On top of a terrain robot a light tower carries a drone's landing pad, and two of these legs hold up the tower's rear end. Each stands on a flat foot plate, the leg's own centre 318 mm from the vehicle's middle, and leans inward to 231 mm from the middle at the underside of a level 25 mm square crossbar, 289.5 mm higher. The tower and drone weigh about 15 kg on four legs; rough ground can triple that, so allow 110 N at the top in any direction. On the right-hand leg a canvas cover is fixed to the outer face by two 4.2 mm self-tapping studs, 51 and 244 mm along the leg from its foot. It lives outdoors, and ten are needed a year.

Bending from a sideways push governs: 110 N x 290 mm = 32 N m. A 25 x 25 x 2 mm tube in 6063-T6 has a modulus of about 1190 mm³, which gives 27 MPa. That is low enough for the softened metal beside a weld, and the tube is as wide as the crossbar that it carries.

The leg leans by 16.8°, so both ends are sawn at that angle from square and sit flat on the foot and under the crossbar, without packing or wide weld gaps. On the centre line it is 302 mm long.

Two 3.3 mm pilot holes go through the outer wall only, and the 4.2 mm studs cut their own threads in its 2 mm. Both cuts are parallel, so the same piece, turned round, serves left and right; on the left its pilot holes carry no canvas. It is powder coated with the welded tower.

Left open, those two holes are a fault: the outer face tilts up to the rain and the foot plate closes the tube below, so water gathers up to the lower hole, about 50 mm deep, and frost can split the leg. So after coating, two 3.2 mm sealed blind rivets, dipped in sealant, close them. A stud's 4 mm head would strike the signal light that stands close beside the lower hole; a rivet's head, about 1 mm high, clears it. A 3.3 mm drill first clears the holes of powder, and the rivets are set before the light is fitted. The right leg's two studs are set in sealant too, since wet canvas lies over their threads. Each tower's parts list takes the two rivets.

CAD program (FreeCAD, mm):

```python
"""Rear leg."""

import math
import FreeCAD as App
import Part
from FreeCAD import Vector

ALLOY_WALL = 2
RACK_TOP = 1240
ROOF_T = 3
ROOF_Z = RACK_TOP + ROOF_T
BAR = 25
FOOT = (70, 80, 8)
LEG_FOOT_X, LEG_TOP_X, LEG_FOOT_Z, CROWN_Z, EAVE_Z = 318, 200, ROOF_Z + FOOT[2], 1655, 1553
CURTAIN_STUD_ZS = (1300, 1485)
STUD_PILOT = 3.3


def rounded_bar(w, h, r, length):
    """Solid bar along z about its middle, its long edges rounded."""
    bar = Part.makeBox(w, h, length, Vector(-w / 2, -h / 2, -length / 2))
    return bar.makeFillet(r, [e for e in bar.Edges if e.BoundBox.ZLength > length / 2])


def tube(w, h, wall, length, hole=None, places=()):
    """Hollow section along z about its middle, with holes in its +x wall."""
    piece = rounded_bar(w, h, 2 * wall, length).cut(rounded_bar(w - 2 * wall, h - 2 * wall, wall, length))
    for z in places:
        piece = piece.cut(Part.makeCylinder(hole / 2, wall + 2, Vector(w / 2, 0, z), Vector(-1, 0, 0)))
    return piece


def mitred(length, start, end, hole=None, places=(), section=(BAR, BAR, ALLOY_WALL)):
    """Tube along z about its middle, its ends cut square to the normals start and end, which lie in the xz plane."""
    w, h, _ = section

    def corner(x, z, normal):
        return Vector(x, -h, z - x * normal.x / normal.z)

    outline = Part.makePolygon([
        corner(-w, -length / 2, start),
        corner(w, -length / 2, start),
        corner(w, length / 2, end),
        corner(-w, length / 2, end),
        corner(-w, -length / 2, start),
    ])
    between = Part.Face(outline).extrude(Vector(0, 2 * h, 0))
    return tube(*section, length + 2 * BAR, hole, places).common(between)


LEG_TOP_Z = CROWN_Z - BAR / 2
LEG_LEAN = math.atan2(LEG_FOOT_X - LEG_TOP_X, LEG_TOP_Z - LEG_FOOT_Z)
REAR_LEG_TOP_Z = EAVE_Z - BAR / 2


def along_leg(zs):
    """Heights as distances along the rear leg from its middle."""
    return [(z - (LEG_FOOT_Z + REAR_LEG_TOP_Z) / 2) / math.cos(LEG_LEAN) for z in zs]


length = (REAR_LEG_TOP_Z - LEG_FOOT_Z) / math.cos(LEG_LEAN)
way = Vector(math.sin(LEG_LEAN), 0, math.cos(LEG_LEAN))  # upright, in the leg's own axes

result = mitred(length, way, way, STUD_PILOT, along_leg(CURTAIN_STUD_ZS))  # after coating, studs in sealant close the right leg's holes, and sealed blind rivets the left leg's
Part.show(result)
```
